Inside a robot's forearm drive, cables run along the axis through a room full of oil. This part keeps the two apart and turns with the forearm, up to 200° each way at 70 rpm. Distances count backward from the hollow spindle's rear face. The spindle has a 60 mm bore, 16 mm deep, that narrows to 52 mm. Around that bore it is 100 mm across, and a crossed roller bearing slides on there afterwards. A ring gear with a 61 mm bore is slid over the part afterwards and ends 22 mm back. A 60 × 75 × 8 mm shaft seal in the fixed cover sits 105 to 113 mm back, and the cover's pocket ends at 122 mm. A nylon bush for a 52 mm bore is glued into the open end. The cable bundle is 10 mm thick. 500 a year.

The spindle's 52 mm passage should continue without a step, so the tube is 60 × 52 mm, with a 4 mm wall. It is 133 mm long: 16 mm in the spindle and 117 mm behind it, which passes the seal and stops 5 mm short of the pocket's end.

It has to be oil-tight and turn with the spindle, but carries only the seal's drag. A press fit does both with no screws. The last 16 mm are 0.09 mm larger than the bore, with a chamfer to start them; the rest stays at 60 mm and lets the ring gear slide over. The press fit also widens the spindle's 100 mm bearing seat by about 0.02 mm, too much for a bearing that has to slide on. So the tube is pressed in first, and that seat is ground to its final size afterwards. The spindle's designer is asked to leave 0.2 mm on the seat's diameter until then.

C45 can be induction-hardened where the lip runs, then ground together with the press seat. At the open end a cone rises from 57.2 to 60 mm over 2.5 mm, so the lip isn't folded back when the cover goes on.

The model, in CadQuery:

```python
"""J4 cable tube. z points forward along the axis: the spindle's rear face is at z = 206, the tube's open end at z = 89."""

import cadquery as cq

LEAD_IN = 0.5
PRESS = 0.09
TUBE_D = 60
TUBE_BORE = 52
J4_TUBE = (89, 222)


def turned(*profile):
    """A profile of (radius, z) revolved about z."""
    return cq.Workplane("XZ").polyline(profile).close().revolve(360, (0, 0, 0), (0, 1, 0))


def liner(d, bore, z0, z1, pressed):
    """A cable tube with a seal track at z0, and larger by its press fit over the last stretch before z1."""
    return [
        (bore / 2, z0 + LEAD_IN),
        (bore / 2 + LEAD_IN, z0),
        (d / 2 - 1.4, z0),
        (d / 2, z0 + 2.5),
        (d / 2, z1 - pressed),
        ((d + PRESS) / 2, z1 - pressed),
        ((d + PRESS) / 2, z1 - 0.8),
        ((d + PRESS) / 2 - 0.8, z1),
        (bore / 2, z1),
    ]


# Press the tube in before the spindle's 100 mm bearing seat is finish-ground: the fit widens that seat by 0.02 mm.
J4_PRESSED = 16
J4_LINER = liner(TUBE_D, TUBE_BORE, *J4_TUBE, J4_PRESSED)

result = turned(*J4_LINER)
```
